- Closes a motor's power connector in transport and storage, until the cable is plugged in. It is fitted and pulled off by hand, without tools.
- Connector: M23 x 1 male thread, 16 mm long, in front of a 26 mm shoulder. The contact pins stay inside the thread's length.
- It must keep out dust and splashed water, and stay on by itself when the motor is handled.
- The connector swivels, so nothing may tie the cap to the motor's body.
- Room beyond the connector's end: 8 mm.
- 5,000 a year.

A cap that stretches over the thread needs no thread of its own and goes on with one push. TPE is soft enough for that, and it is moulded from a sprue in the middle of the closed end.

The bore tapers from 22.8 mm at the mouth to 22.45 inside, so it starts easily on the 23 mm thread and grips harder as it goes home. The cap is 20 mm long with an end wall of 1.8. The 18.2 mm inside covers all but 0.3 mm of the thread and leaves air in front of it.

The skirt's wall is about 1.5 mm, thin enough to stretch. At the closed end a collar of 29 mm, 4.5 long, gives the fingers a hold, with 30 flutes against slipping. The taper also serves as draft for the core.

The model, in CadQuery:

```python
"""Power cap. Its closed end lies on z = 0; it is pushed over the M23 thread."""

import math
import cadquery as cq


def slope(length, angle):
    return length * math.tan(math.radians(angle))


M23_D = 23
POWER_CAP_D, POWER_CAP_LENGTH, GRIP_D, GRIP_LENGTH, FLUTES = 25.6, 20, 29, 4.5, 30
POWER_CAP_BORE = (M23_D - 0.55, M23_D - 0.2)


part = (
    cq.Workplane("XZ")
    .polyline([
        (0, 0),
        ((GRIP_D - 0.2) / 2, 0),
        (GRIP_D / 2, GRIP_LENGTH),
        ((POWER_CAP_D + 0.2) / 2, GRIP_LENGTH),
        ((POWER_CAP_D - 0.2) / 2, POWER_CAP_LENGTH),
        (POWER_CAP_BORE[1] / 2, POWER_CAP_LENGTH),
        (POWER_CAP_BORE[0] / 2, 1.8),
        (0, 1.8),
    ])
    .close()
    .revolve(360, (0, 0, 0), (0, 1, 0))
)
part = part.faces("<Z").edges().chamfer(0.3)
part = part.faces(">Z").edges(cq.selectors.RadiusNthSelector(0)).chamfer(0.5)
part = part.faces(cq.selectors.NearestToPointSelector((0, 0, 1.8))).edges().fillet(0.6)

flute = cq.Solid.makeCone(1, 1 - slope(GRIP_LENGTH, 1), GRIP_LENGTH)
flutes = (
    cq.Workplane("XY")
    .polarArray(GRIP_D / 2 + 0.25, 0, 360, FLUTES)
    .eachpoint(lambda loc: flute.moved(loc))
)
part = part.cut(flutes)

for d in (12, 20):
    part = part.cut(cq.Workplane("XY").circle((d + 1) / 2).circle((d - 1) / 2).extrude(0.3))

result = part
```
